A steel ram, hard chromed, greased once at assembly and 39.99 mm square, slides 23 mm at 250 mm/s along this strip, which is glued to the ceiling of an aluminium passage 43.20 mm square and 147.4 mm long. Between ceiling and sliding face there is 1.6 mm, including 0.1 mm of glue; measured across from the ram's axis, the next strip's face stands at −20.0 mm and the passage wall at +21.6 mm, and all strips go in together on a mandrel that must first collapse. A 10 mm flag on the ram passes up through the strip, its centre moving between 90 and 115 mm from the front end (the last 2 mm only when a heavy load pushes the retracted ram further back), the pressure reaches about 1.2 MPa at the ends, and 1,000 are needed a year.

The strip must slide with only assembly grease, so it is filled PTFE bearing sheet, bought etched on one side because glue does not hold on plain PTFE. At 1.2 MPa it is lightly loaded. The 1.6 mm of room less the glue fixes the thickness at 1.5 mm.

It is 41 mm wide and sits 0.75 mm off centre. That leaves 0.25 mm to the next strip and 0.35 mm to the wall, so the set can close up on the collapsed mandrel.

A round-ended slot, 12 mm wide, runs from 33 to 123 mm from the front end. The flag has 1 mm on each side and 3 mm beyond its rearmost position. Behind the slot, 24.4 mm of full-width strip remains at the loaded rear end. The outline and slot are milled from flat sheet.

The model, in CadQuery:

```python
"""Top liner. y runs to the rear, with y = 0 40 mm behind the front end; x = 0 is on the ram's axis. The sliding face is at z = 0, the glued face on top."""

import cadquery as cq

BODY_FRONT, BODY_REAR = -40, 110
RECESS_DEPTH = 2.6
SLOT_W, SLOT_FRONT, SLOT_REAR = 12, -7, 83  # the flag runs here
LINER_T, LINER_W = 1.5, 41  # the joints between the strips leave the mandrel room to collapse
LINER_L = BODY_REAR - RECESS_DEPTH - BODY_FRONT
LINER_SHIFT = LINER_T / 2


def make_liner():
    return (
        cq.Workplane("XY")
        .center(LINER_SHIFT, BODY_FRONT + LINER_L / 2)
        .rect(LINER_W, LINER_L)
        .extrude(LINER_T)
    )


slot = (
    cq.Workplane("XY")
    .center(0, (SLOT_FRONT + SLOT_REAR) / 2)
    .slot2D(SLOT_REAR - SLOT_FRONT, SLOT_W, 90)
    .extrude(LINER_T)
)

result = make_liner().cut(slot)
```
